- Insulates a foil winding from the iron leg inside it, in an inverter's output choke; up to 1,100 V lies between them.
- Leg: 16 × 45 mm, partly built of blocks with square edges. It goes in piece by piece once the sleeve is in place.
- Winding: 72 mm long over all, of foil 70 mm wide. Its bore is 19 × 50 mm with 2.5 mm corners.
- Along one 19 mm side of that bore lies a copper tail, 10 mm wide and 2 mm thick, which must rest flat on the sleeve.
- The winding is made on a mandrel. The sleeve then takes the mandrel's place.
- An end plate lies against each end of the sleeve, flush with the winding's ends.
- The choke heats up at full load and is potted in silicone.
- Each inverter needs six; plan for 24,000 a year.

Between leg and winding there are 1.5 mm on each side. I give 0.6 mm to the wall, 0.8 mm to play round the leg and 0.1 mm to play in the winding. The play round the leg lets blocks and spacers slide in one after another even if they lie slightly out of line. At 1,100 V the wall sees 1.8 kV/mm, which is little for aramid.

The sleeve is wound from aramid paper. That makes a thin rectangular tube without a mould, and it stands the choke's heat.

Outside it measures 18.8 × 47.8 mm. The winding's bore less the 2 mm of the tail is 19 × 48 mm, and a sleeve of that size would fill it exactly, with nothing left for sliding it in. With 2.4 mm corners the narrow side keeps a flat of 14 mm, so the 10 mm tail lies level. The sleeve is pushed against the tail and glued there, so that the play doesn't part them.

Inside it measures 17.6 × 46.6 mm with 1.8 mm corners, and these set the wall. The centred leg's square edge reaches 1.41 mm from the corner radius's centre, so the leg can lie 0.27 mm off both ways at once. With a 1 mm wall, even a sleeve that filled the winding would have inside corners of only 1.5 mm, and the leg would jam in them at 0.06 mm.

At 72 mm the sleeve reaches 1 mm past each edge of the foil and meets both end plates.

The part in FreeCAD (millimetres):

```python
"""Output sleeve."""

import math
import FreeCAD as App
import Part
from FreeCAD import Vector

# coil: a winding's length
OUTPUT = dict(build=16, strip=45, coil=72)  # 290 uH at 16 kHz
SLEEVE_PLAY = 0.8  # round the leg; another 0.1 is left between sleeve and winding
SLEEVE_T = 0.6  # a thicker wall has tighter inside corners, in which the leg's square edges jam


def rounded_rectangle(w, h, r):
    """A face w by h with corners of radius r, centred on the origin."""
    x, y = w / 2, h / 2
    m = r * (1 - math.sqrt(0.5))  # from the sides to the middle of a corner arc
    return Part.Face(Part.Wire([
        Part.LineSegment(Vector(-x + r, -y, 0), Vector(x - r, -y, 0)).toShape(),
        Part.Arc(Vector(x - r, -y, 0), Vector(x - m, -y + m, 0), Vector(x, -y + r, 0)).toShape(),
        Part.LineSegment(Vector(x, -y + r, 0), Vector(x, y - r, 0)).toShape(),
        Part.Arc(Vector(x, y - r, 0), Vector(x - m, y - m, 0), Vector(x - r, y, 0)).toShape(),
        Part.LineSegment(Vector(x - r, y, 0), Vector(-x + r, y, 0)).toShape(),
        Part.Arc(Vector(-x + r, y, 0), Vector(-x + m, y - m, 0), Vector(-x, y - r, 0)).toShape(),
        Part.LineSegment(Vector(-x, y - r, 0), Vector(-x, -y + r, 0)).toShape(),
        Part.Arc(Vector(-x, -y + r, 0), Vector(-x + m, -y + m, 0), Vector(-x + r, -y, 0)).toShape(),
    ]))


def band(w, h, r, t):
    """A rounded frame t wide, w by h outside."""
    frame = rounded_rectangle(w, h, r).cut(rounded_rectangle(w - 2 * t, h - 2 * t, r - t))
    return frame.Faces[0]


def coil_section(c, build):
    """Width, height and corner radius of what is wound so far out from a core leg."""
    return c["build"] + 2 * build, c["strip"] + 2 * build, build + 1


c = OUTPUT

tube = band(*coil_section(c, SLEEVE_PLAY + SLEEVE_T), SLEEVE_T).extrude(Vector(0, 0, c["coil"]))
tube.translate(Vector(0, 0, -c["coil"] / 2))

result = tube
Part.show(result)
```
